Inside a humanoid's upper arm, this bracket links the twist module to the elbow module. The datum is the shoulder's centre with the arm hanging: x forward, y left, z up. The twist output faces down at z = -112. It is 34 mm across, with a 14 mm hollow spigot for a cable, six M4 threads on 25 mm, and holes for two 4 mm dowels on 27 mm along y. The elbow's axis lies along y at x = 20, z = -285. Its module is 62 mm across and mounts by the face at y = 24, with a 46 mm pilot and six M3 threads on 55 mm; its body extends toward -y, and the forearm's link turns on its output from y = 32 outward. The forearm folds forward by 150°. Covers leave 39 mm to each side of the arm's axis, and need a hold from behind and from the left. Bending reaches 85 N m at the top, in any direction. Make 600 a year.

The elbow module fills the middle of the arm, so the bracket passes it on the left: a 6 mm foot under the twist output and a 12 mm wall down the side, milled from one block.

The foot is the thin place. The wall starts 1 mm outside the output flange, so the foot has almost no free length, but 85 N m still crosses its 44 × 6 mm section: 85,000 / 264 = 322 MPa. At y = 12 a dowel hole and two screw holes take 10 mm of that width, which makes it 85,000 / 204 = 417 MPa. 7075-T6 bears about 500; 6061 would yield. A sharp inner corner between foot and wall would more than double the 322 MPa there, and repeated bending would start a crack. A 3 mm fillet, half the foot's thickness, holds it to about 1.3 times, or 420 MPa; the M4 heads end 0.7 mm short of it. That bears the peak, but not endlessly: over 500 million cycles 7075-T6 endures only about 160 MPa, so the full 85 N m must stay rare, or a crack can still start.

The wall's middle is pocketed to 3 mm, with full-depth edges left to carry the bending. At the elbow it is bored out to 6 mm to let the module in. Above the elbow the front edge steps back, which leaves room for the folded forearm. The foot's dowel holes are reamed 3.98 mm for a press fit, so the dowels are pressed in on the bench and slip into the module. Two M3 threads, one in the wall's rear edge and one through its left face, hold the covers.

The model, in build123d:

```python
"""Upper bracket. From the twist module's output to the elbow module; it steps back to leave the forearm room."""

import math
from types import SimpleNamespace
from build123d import *

X, Y, Z = Vector(1, 0, 0), Vector(0, 1, 0), Vector(0, 0, 1)
UPPER_ARM = 285
ELBOW_X = 20
PITCH = {2: 0.4, 2.5: 0.45, 3: 0.5, 4: 0.7, 5: 0.8, 6: 1, 8: 1.25}
CLEARANCE = {2: 2.4, 2.5: 2.9, 3: 3.4, 4: 4.5, 5: 5.5, 6: 6.6, 8: 9}
COUNTERBORE = {2: 4.4, 2.5: 5.2, 3: 6.2, 4: 7.8, 5: 9.5, 6: 11}
LEAD_IN = 0.5
SEAT = 0.02
DOWEL_PLAY = 0.02


def ring(d, count, start=0, about=(0, 0)):
    """Points on a pitch circle."""
    return [(about[0] + d / 2 * math.cos(a), about[1] + d / 2 * math.sin(a)) for a in (math.radians(start + 360 * k / count) for k in range(count))]


PLATE = 8
ARM_SERVO = SimpleNamespace(name="Arm servo", d=62, length=52, pilot=(46, 2), out=8, flange=34, spigot=14, bore=8, mount_m=3, mount_holes=ring(55, 6, 30), rear_holes=ring(52, 6, 30), link_m=4, link_holes=ring(25, 6),
                            dowel=(4, 10), dowel_holes=ring(27, 2, 90), side_holes=[(0, -23)])
WRIST_SERVO = SimpleNamespace(name="Wrist servo", d=38, length=36, pilot=(25, 2), out=6, flange=22, spigot=0, bore=5, mount_m=2.5, mount_holes=ring(32, 4, 45), rear_holes=ring(28, 4, 45), link_m=3, link_holes=ring(15, 4, 45),
                              dowel=(3, 8), dowel_holes=ring(16, 2, 90), side_holes=[])
CHEEK = 6
YOKE_BASE = -52
ELBOW_FACE = 24
UPPER_TOP = YOKE_BASE - ARM_SERVO.length - ARM_SERVO.out
UPPER_WALL = (18, ELBOW_FACE + CHEEK)
UPPER_ANCHOR = (24, -128)
HEEL_X = -26
HEEL_ANCHOR = (7, -229)


def outline(*corners):
    """A flat face within the corners (u, v) or (u, v, radius of its rounding)."""
    points, arcs = [Vector(*c[:2]) for c in corners], []
    for k, corner in enumerate(corners):
        p, r = points[k], corner[2] if len(corner) > 2 else 0
        a, b = (points[k - 1] - p).normalized(), (points[(k + 1) % len(points)] - p).normalized()
        half = math.acos(max(-1, min(1, a.dot(b)))) / 2
        arcs.append((p + a * (r / math.tan(half)), p + (a + b).normalized() * (r / math.sin(half) - r), p + b * (r / math.tan(half))) if r else (p, None, p))
    return closed(arcs)


def wrap(*circles):
    """A flat face inside a band laid anticlockwise round the circles (u, v, radius); it passes outside those of negative radius."""
    normals = []
    for (u0, v0, r0), (u1, v1, r1) in zip(circles, circles[1:] + circles[:1]):
        normals.append(math.atan2(v1 - v0, u1 - u0) - math.acos((r0 - r1) / math.hypot(u1 - u0, v1 - v0)))
    arcs = []
    for k, (u, v, r) in enumerate(circles):
        a, b = normals[k - 1], normals[k]
        sweep = (b - a) % math.tau if r > 0 else -((a - b) % math.tau)
        first, middle, last = (Vector(u + r * math.cos(t), v + r * math.sin(t)) for t in (a, a + sweep / 2, b))
        arcs.append((first, middle if r else None, last))
    return closed(arcs)


def closed(arcs):
    edges = []
    for (first, middle, last), following in zip(arcs, arcs[1:] + arcs[:1]):
        if middle is not None:
            edges.append(Edge.make_three_point_arc(first, middle, last))
        if (following[0] - last).length > 1e-5:
            edges.append(Edge.make_line(last, following[0]))
    return Face(Wire(edges))


def disc(d, u=0, v=0):
    return Face(Wire.make_circle(d / 2, Plane((u, v, 0))))


def spot(axis, level, u=0, v=0):
    """The point (u, v) of the plane across an axis: (y, z) across X, (x, z) across Y, (x, y) across Z."""
    return Vector(level, u, v) if axis.X else Vector(u, level, v) if axis.Y else Vector(u, v, level)


def across(axis, level):
    return Plane(spot(axis, level), x_dir=Y if axis.X else X, z_dir=X if axis.X else -Y if axis.Y else Z)


def pad(sketch, axis, start, end, mode=Mode.ADD):
    """Extrudes a sketch, or several, along an axis from one level to another."""
    faces = [across(axis, start) * f for f in (sketch if isinstance(sketch, list) else [sketch])]
    extrude(faces, amount=end - start, dir=axis, mode=mode)


def pocket(sketch, axis, start, end):
    pad(sketch, axis, start, end, Mode.SUBTRACT)


def turned(profile, axis=Z, about=(0, 0), mode=Mode.ADD):
    """Revolves a profile of (diameter, level) corners, or (diameter, level, chamfer), about an axis through the point about."""
    points = []
    for k, corner in enumerate(profile):
        p, c = Vector(corner[0] / 2, corner[1]), corner[2] if len(corner) > 2 else 0
        sides = [(Vector(q[0] / 2, q[1]) - p).normalized() for q in (profile[k - 1], profile[(k + 1) % len(profile)])]
        points += [p + side * c for side in sides] if c else [p]
    face = Face(Wire.make_polygon([spot(axis, p.Y, about[0] + p.X, about[1]) for p in points]))
    revolve(face, Axis(spot(axis, 0, *about), axis), mode=mode)


def drill(way, level, points, *steps):
    """Holes that enter at a level and run along way; each step is (diameter, depth)."""
    tools = [Solid.make_cylinder(d / 2, depth, Plane(spot(way, level, *p), z_dir=way)) for p in points for d, depth in steps]
    add(tools, mode=Mode.SUBTRACT)


def tap(way, level, points, m, depth, through=False):
    """Tapped holes; the core hole of a blind one runs on for two pitches."""
    drill(way, level, points, (m, depth), *([] if through else [(m - PITCH[m], depth + 2 * PITCH[m])]))


def clear(way, level, points, m, depth, sunk=0):
    """Clearance holes for screws, counterbored where the heads are sunk."""
    drill(way, level, points, (CLEARANCE[m], depth), *([(COUNTERBORE[m], sunk)] if sunk else []))


def seat(axis, mouth, floor, d, about=(0, 0)):
    """A bore for a bearing or a pilot, with a lead-in at its mouth."""
    turned([(0, mouth), (d + 2 * LEAD_IN, mouth), (d, mouth + math.copysign(LEAD_IN, floor - mouth)), (d, floor), (0, floor)], axis, about, Mode.SUBTRACT)


def drive_seat(s, way, face, about=(0, 0), thick=PLATE):
    """The pilot bore and the sunk screws of a drive whose mounting face lies at that level and whose output points along way."""
    axis, far = Vector(*map(abs, way)), face + thick * sum(way)
    seat(axis, face, far, s.pilot[0], about)
    clear(-way, far, [(about[0] + u, about[1] + v) for u, v in s.mount_holes], s.mount_m, thick, min(s.mount_m + 0.2, thick - 2))


def output_seat(s, way, face, about=(0, 0), thick=PLATE, sunk=True):
    """The spigot's bore and the holes for the screws and dowels of a link on a drive's output."""
    axis, far = Vector(*map(abs, way)), face + thick * sum(way)
    if s.spigot:
        seat(axis, face, far, s.spigot, about)
    clear(-way, far, [(about[0] + u, about[1] + v) for u, v in s.link_holes], s.link_m, thick, (thick - 3) * sunk)
    fit = -SEAT if s in (ARM_SERVO, WRIST_SERVO) else DOWEL_PLAY  # a bought module's dowels are pressed into the link
    drill(way, face, [(about[0] + u, about[1] + v) for u, v in s.dowel_holes], (s.dowel[0] + fit, thick))


inner, outer = UPPER_WALL
elbow = (ELBOW_X, -UPPER_ARM)
with BuildPart() as bracket:
    pad(outline((-22, outer), (-22, -22, 21), (22, -22, 21), (22, outer)), Z, UPPER_TOP - CHEEK, UPPER_TOP)
    pad(wrap((22, UPPER_TOP, 0), (-22, UPPER_TOP, 0), (-22, -140, 0), (HEEL_X + 16, -262, 16), (HEEL_X + 8, -301, 8), (*elbow, 33), (8.5, -246.5, -7), (22, -214, 0)), Y, inner, outer)
    corner = Vector(0, inner, UPPER_TOP - CHEEK)  # the full bending moment turns here
    fillet([e for e in bracket.edges() if (e.center() - corner).length < 0.1], 3)
    pocket(disc(ARM_SERVO.d + 1, *elbow), Y, inner, ELBOW_FACE)
    pocket(outline((-12, -140, 7), (14, -140, 7), (14, -212, 7), (-16, -232, 7)), Y, inner, outer - 3)
    output_seat(ARM_SERVO, -Z, UPPER_TOP, thick=CHEEK + 1, sunk=False)  # 1 mm more: a dowel hole meets the fillet's edge
    drive_seat(ARM_SERVO, Y, ELBOW_FACE, elbow, CHEEK)
    tap(X, -22, [UPPER_ANCHOR], 3, 7)
    tap(-Y, outer, [HEEL_ANCHOR], 3, outer - inner, through=True)

result = bracket.part
```
